A robot's wrist is a fork that swings ±90° on two short journals, one on each side of the forearm. This part is the journal on the undriven side. It belongs to the fork and runs in the forearm's bearing.

Distances are along the wrist axis from the forearm's middle plane:
- Bearing: bore 8 mm, inner ring 9.6 mm outside, 3.5 mm wide, outer face at 19.8 mm. Its fixed outer ring has a flange 13.6 mm across at that face.
- Fork plate: from 23 to 26 mm, with a 5 mm reamed hole on the axis and three countersunk holes for M3 x 6 screws at 8.8 mm radius.
- A magnet and a sensor face each other beyond 12 mm radius; keep that space free.
- Radial load: 40 N.
- The part must come out without dismantling the forearm.
- 100 a year, used dry.

Only 3.2 mm lies between bearing and fork plate, and the part has to turn there without rubbing on the bearing's fixed ring. I turn it from stainless 303 in one piece: a 7.98 mm journal 3.5 mm long, a flange and a pilot.

Between journal and flange is a step 9.6 mm across and only 0.2 mm high. It touches just the inner ring and holds the flange clear of the outer one. The flange is 24 mm in diameter, inside the magnet's circle, and 3 mm thick. That gives the three M3 threads six turns, and the screws end flush with its inner face.

The 4.98 mm pilot centres the part in the fork plate and stops 0.5 mm short of its outer face. At 40 N the journal sees about 1.4 MPa, so the bearing decides its size, not strength.

The bearing's bore may be anything from 7.992 to 8.000 mm, so a journal of 8.00 mm could bind by up to 0.008 mm and drag the bearing out of the forearm. I therefore draw the journal at 7.98 mm and allow it up to 7.99 mm, which leaves 0.002 to 0.02 mm of play and lets it slide out once the fork plate is off.

CAD program (FreeCAD, mm):

```python
"""Idle stub. z = 0 is the journal's inner end, 16.3 mm from the forearm's middle plane; z points outward, to the fork plate."""

import math
import FreeCAD as App
import Part
from FreeCAD import Vector

THIN_PLATE = 3
FRONT_IN = 16
EAR_IN = 23
STUB_D = 8
STUB_FLANGE = 24
STUB_BOLT_R = 8.8
STUB_PILOT = 5
MF128 = (8, 9.6, 12, 3.5)
LEAD_IN = 0.4
SLIP = 0.02


def ring(radius, count, start=0):
    return [(radius * math.cos(a := math.radians(start + 360 * k / count)), radius * math.sin(a)) for k in range(count)]


def bores(part, points, d, start, depth):
    """Round holes in the part."""
    return part.cut([Part.makeCylinder(d / 2, depth, Vector(x, y, start)) for x, y in points])


def turned(profile):
    """A solid of revolution about z from (diameter, z) corners."""
    points = [Vector(d / 2, 0, z) for d, z in profile]
    face = Part.Face(Part.makePolygon(points + points[:1]))
    return face.revolve(Vector(0, 0, 0), Vector(0, 0, 1), 360)


STUB_BOLTS = ring(STUB_BOLT_R, 3, 60)
C = LEAD_IN
STUB_SHOULDER = FRONT_IN + THIN_PLATE + 0.8  # at the bearing's flanged face
SHORT_STUB = MF128[3]


def stub_outside(length):
    flange, face = length + 0.2, length + EAR_IN - STUB_SHOULDER
    pilot, end = STUB_PILOT - SLIP, face + THIN_PLATE - 0.5
    journal = STUB_D - SLIP  # tolerance +0.01/0, so that it slides out of the tightest bore, 7.992
    return [(journal - 2 * C, 0), (journal, C), (journal, length), (MF128[1], length), (MF128[1], flange), (STUB_FLANGE, flange), (STUB_FLANGE, face), (pilot, face), (pilot, end - C), (pilot - 2 * C, end)]


length = SHORT_STUB

outside = stub_outside(length)
shaft = turned([(0, 0), *outside, (0, outside[-1][1])])
shaft = bores(shaft, STUB_BOLTS, 3, length, 2 * THIN_PLATE)

result = shaft
Part.show(result)
```
